Right-handed propeller for an electric underwater thruster, three per vehicle, 180 a year. It pushes with up to 42 N at 4,500 rpm and takes 0.3 N m, 0.4 N m at peak. It has to work in both directions, in water with sand and weed.

It turns in a ring with a 78 mm throat. The shaft is 7.97 mm across. A 3 x 16 mm cross pin drives the propeller. Counting from the pin's axis toward the free end, the shaft steps down at 14.5 mm and carries an M5 thread from 16.5 to 26.5 mm, for a washer and locknut 7.2 mm high together. The motor's nose ends 4.5 mm behind the pin's axis, 27 mm across.

Twisted blades are awkward to mill, and 180 a year is few for a mould, so I print the propeller in PA12 powder and tumble it smooth.

It has three blades of 68 mm pitch, nominally 76 mm across. Their section is a symmetrical lens with blunt edges, so it works alike ahead and astern. The blades thin from about 3 mm at the hub to 1.6 mm at the tip. One blade's 14 N, acting 16 mm out from the hub, bends a section of about 16 mm3: 14 MPa.

The hub is 22 mm across and 20 long. An 8.2 mm bore fits the shaft, and a 2.5 mm end wall with a 5.5 mm hole takes the nut's pressure. At the back, a slot 3.3 mm wide and 4 deep drops over the pin. The nut pulls the hub against the pin, since the bore ends 0.5 mm past the shaft's step. At peak torque the pin presses on the slot with about 3 MPa.

The part in build123d (millimetres):

```python
"""Right propeller.

z counts from the hub's back face toward the shaft's free end; the drive pin's axis is at z = 2.5.
PROP_Z and DRIVE_PIN_Z count from a plane 22 mm behind the end of the motor's nose."""

import math
from build123d import *

CLEAR = {2: 2.4, 3: 3.4, 4: 4.5, 5: 5.5, 6: 6.6}
SIDES = (-1, 1)  # the two halves of a blade's section
BEARING_ID = 8
PROP_D, PROP_Z, HUB_D, HUB_L, PROP_PITCH, BLADES, DRIVE_PIN_Z = 76, 24, 22, 20, 68, 3, 26.5
UP = (Align.CENTER, Align.CENTER, Align.MIN)


def outline(*corners):
    """A polygon. A third number rounds that corner, or chamfers it if it is negative."""
    with BuildSketch() as sketch:
        Polygon(*[c[:2] for c in corners], align=None)
        for x, y, size in (c for c in corners if len(c) > 2):
            (fillet if size > 0 else chamfer)(sketch.vertices().sort_by_distance((x, y, 0))[0], abs(size))
    return sketch.sketch


def turned(*corners):
    """The half section of a round piece, from corners (diameter, z)."""
    return Plane.XZ * outline(*[(c[0] / 2, *c[1:]) for c in corners])


stations = [(8.5, 16, 3.2), (16, 24, 2.8), (24, 30, 2.4), (31, 28, 2), (35, 19, 1.8), (PROP_D / 2 - 0.4, 9, 1.6)]  # radius, chord, thickness
with BuildPart() as blade:
    for r, chord, thick in stations:
        with BuildSketch(Plane((r, 0, 0), x_dir=(0, 2 * math.pi * r, PROP_PITCH), z_dir=(1, 0, 0))):
            with BuildLine():  # a lens with blunt edges: it works both ways
                for s in SIDES:
                    ThreePointArc((s * chord / 2, s * 0.45), (0, s * thick / 2), (-s * chord / 2, s * 0.45))
                    Line((-s * chord / 2, s * 0.45), (-s * chord / 2, -s * 0.45))
            make_face()
    loft()
with BuildPart() as prop:
    revolve(turned((0, 0), (HUB_D, 0), (HUB_D, HUB_L, 2), (0, HUB_L)), Axis.Z)
    with Locations((0, 0, HUB_L / 2 - 0.5)):
        with PolarLocations(0, BLADES, 180 / BLADES):
            add(blade.part)
    Cylinder(BEARING_ID / 2 + 0.1, HUB_L - 2.5, align=UP, mode=Mode.SUBTRACT)
    Hole(CLEAR[5] / 2)
    Box(17, 3.3, DRIVE_PIN_Z + 1.5 - PROP_Z, align=UP, mode=Mode.SUBTRACT)  # takes the drive pin

result = prop.part
```
